- Six of these stand in a ring behind each of a pump's three impellers. They take liquid that swirls clockwise, seen from above, at the rim and lead it inward to the next inlet, with less swirl.
- Below: a guide plate, 88 mm across and 0.8 mm thick. It has two slots of 1.0 x 3.1 mm for each vane, centred at x, y = 29.6, -25.6 and 13.8, -24.7 mm from the pump's axis. Their long sides run at 14.5° and -20.5° to x.
- Above: a flat casing deck, 8 mm over the plate, with a 33 mm inlet hole. It parts two stages, so it must not be pierced.
- The vanes also carry the plate from the deck. Behind the first impeller the plate holds the shaft's lower bush, so there they take its side load too.
- Load from the liquid: about 5 N each, if they take the full 2.05 N·m of the motor (2.05 / 18 / 0.023 m). It pushes square to the vane, along a line that passes 23 mm from the pump's axis.
- Chips up to 3 mm; emulsion up to 60 °C.
- Yearly need: 108,000.

At 108,000 a year the vane has to come off a press with no machining. It is a strip of 0.8 mm stainless 304, blanked flat and curved about one axis only.

A single arc with a hollow radius of 26 mm follows both slots. It sweeps 70°, from about 43 mm off the pump's axis to 22 mm. At the outer end it stands at 27° to the rim's direction, to catch the swirl. At the inner end it stands at 56°, so much of the swirl is gone before the next inlet.

The body is 8 mm high and fills the space between plate and deck. Two tabs, 3 mm wide, project 0.8 mm below it and end level with the plate's underside. Two are needed, since a single one would let the vane swivel. The upper edge is plain because the deck can't have slots. It is welded through the sheet instead. A seam 0.5 mm wide along the 32 mm edge has 16 mm². The liquid's 5 N acts 4 mm below it and bends it across its width: 20 N·mm on 32 x 0.5² / 6 = 1.3 mm³ gives 15 MPa. The bush's side load is under 100 N: even in a volute, which loads a shaft more, each of the three impellers would push with about 0.36 x 0.16 MPa x 88 mm x 5 mm = 25 N. The six vanes share it and take it lengthwise. If one took it all, 7 mm below the deck, its seam would have 100 / 16 = 6 MPa of shear, and 8 MPa of bending from 700 N·mm on 0.5 x 32² / 6 = 85 mm³. All this adds up to less than 30 MPa, and the seam bears 100 MPa.

The model, in build123d:

```python
"""Return vane. The origin is the centre of its arc, level with the top of the guide plate; z points up.
In the pump that centre lies at x, y = 23, 0 from the axis, and the vane is turned 58 degrees clockwise about it."""

from math import degrees
from build123d import *

SHEET = 0.8
VANE_H = 8
VANE_ARC = (26, 23, 128, 70)
TAB_W, TABS = 3, (0.25, 0.75)  # tabs that locate a vane, and their places along it


def curved_strip(radius, sweep, thickness, height):
    """A strip bent about Z, clockwise from +X; radius is that of its hollow side."""
    with BuildPart() as strip:
        with BuildSketch(Plane.XZ):
            with Locations((radius, 0)):
                Rectangle(thickness, height, align=Align.MIN)
        revolve(axis=-Axis.Z, revolution_arc=sweep)
    return strip.part


arc = VANE_ARC
height = VANE_H
edges = 1

tab = degrees(TAB_W / (arc[0] + SHEET / 2))
with BuildPart() as vane:
    add(curved_strip(arc[0], arc[3], SHEET, height))
    with Locations(*[Pos(0, 0, -SHEET) * Rot(0, 0, tab / 2 - along * arc[3]) for along in TABS]):
        add(curved_strip(arc[0], tab, SHEET, height + edges * SHEET))

result = vane.part
```
